Could you draw the sheet for the core of a small 50 Hz pump motor? A core takes 22 sheets, so we need 2.2 million a year, and cheap ones. The core leads the flux of two coils round a two-pole magnet, which must start by itself from rest. It is cast in resin afterwards.

Measure from the rotor's axis, x toward the coils. The magnet is 12 mm across and turns in a plastic well of 7.55 mm outside radius. The coils slide on from the well's end. Their tunnels lie at y ±6.65, from x 9 to 29.5, and are 5.8 mm wide and 14.7 mm high at the narrowest. Strip may come 0.04 mm over thickness. Locating ribs in the housing enclose a space 42.2 × 19 mm, starting at x −7.1.

A U shape lets both coils slide on over the open ends, provided the poles are no wider than the legs. Both are 5.5 mm, which leaves 0.15 mm a side in the tunnel. The outline is 42 × 18.8 mm.

The pole faces have a radius of 7.85 mm, 0.3 mm clear of the well. Over about 40° of its arc each steps back to 8.25 mm. A round gap would let the magnet park in line with the poles, where it gets no torque. The step parks it askew.

The sheet is 0.61 mm DC01, chosen for price, and phosphated to hinder eddy currents between sheets. It loses more power than electrical steel would.

Three half-sheared pegs, 2 mm across and 0.25 mm high, lock each sheet into the next, so the die delivers a finished pack. It is 13.4 mm high. With every sheet 0.04 mm over and the top pegs, it reaches 14.6 mm and still passes. Behind the pole face the web narrows to about 1.5 mm.

The model, in CadQuery:

```python
"""Lamination. The rotor's axis, from which the brief measures, stands at x = ROTOR_X, which is -12.5 mm."""

import math
import cadquery as cq

WIDTH = 56
DEPTH = 31
SHEET_T = 0.61
PEG_D, PEG_H, PEG_GRIP, PEG_X = 2, 0.25, 0.02, -2
LEG_Y, LEG_W, YOKE_X, POLE_L, POLE_R, POLE_STEP_ANGLE = 6.65, 5.5, 17, 7, (7.85, 8.25), 70
ROTOR_X = DEPTH / 2 - WIDTH / 2  # the rotor's axis
CORE_X, CORE_W = (ROTOR_X - POLE_L, YOKE_X + LEG_W), 2 * LEG_Y + LEG_W
PEGS = [(PEG_X, -LEG_Y), (PEG_X, LEG_Y), (YOKE_X + LEG_W / 2, 0)]


def sector(radius, start, angle):
    """Part of a disc about the rotor's axis, anticlockwise from start."""
    middle, end = math.radians(angle / 2), math.radians(angle)
    return (
        cq.Workplane("XY", origin=(ROTOR_X, 0, 0))
        .transformed(rotate=(0, 0, start))
        .lineTo(radius, 0)
        .threePointArc(
            (radius * math.cos(middle), radius * math.sin(middle)),
            (radius * math.cos(end), radius * math.sin(end)),
        )
        .close()
        .extrude(SHEET_T)
    )


def make_core():
    """U core; each pole face is stepped, so that the magnet parks askew and starts."""
    left, right = CORE_X
    core = (
        cq.Workplane("XY")
        .center((left + right) / 2, 0)
        .rect(right - left, CORE_W)
        .extrude(SHEET_T)
        .edges("|Z")
        .fillet(1.5)
    )
    gap = (
        cq.Workplane("XY")
        .center((left + YOKE_X) / 2, 0)
        .rect(YOKE_X - left, CORE_W - 2 * LEG_W)
        .extrude(SHEET_T)
    )
    bore = cq.Workplane("XY").center(ROTOR_X, 0).circle(POLE_R[0]).extrude(SHEET_T)
    core = core.cut(gap).cut(bore)
    for start in (0, 180):
        core = core.cut(sector(POLE_R[1], start, POLE_STEP_ANGLE))
    return core


def make_lamination():
    """Three half-sheared pegs lock it into the pits of the next, so the core leaves the die as one pack."""
    pegs = cq.Workplane("XY").pushPoints(PEGS).circle(PEG_D / 2).extrude(SHEET_T + PEG_H)
    pits = cq.Workplane("XY").pushPoints(PEGS).circle((PEG_D - PEG_GRIP) / 2).extrude(PEG_H)
    return make_core().union(pegs).cut(pits)


result = make_lamination()
```
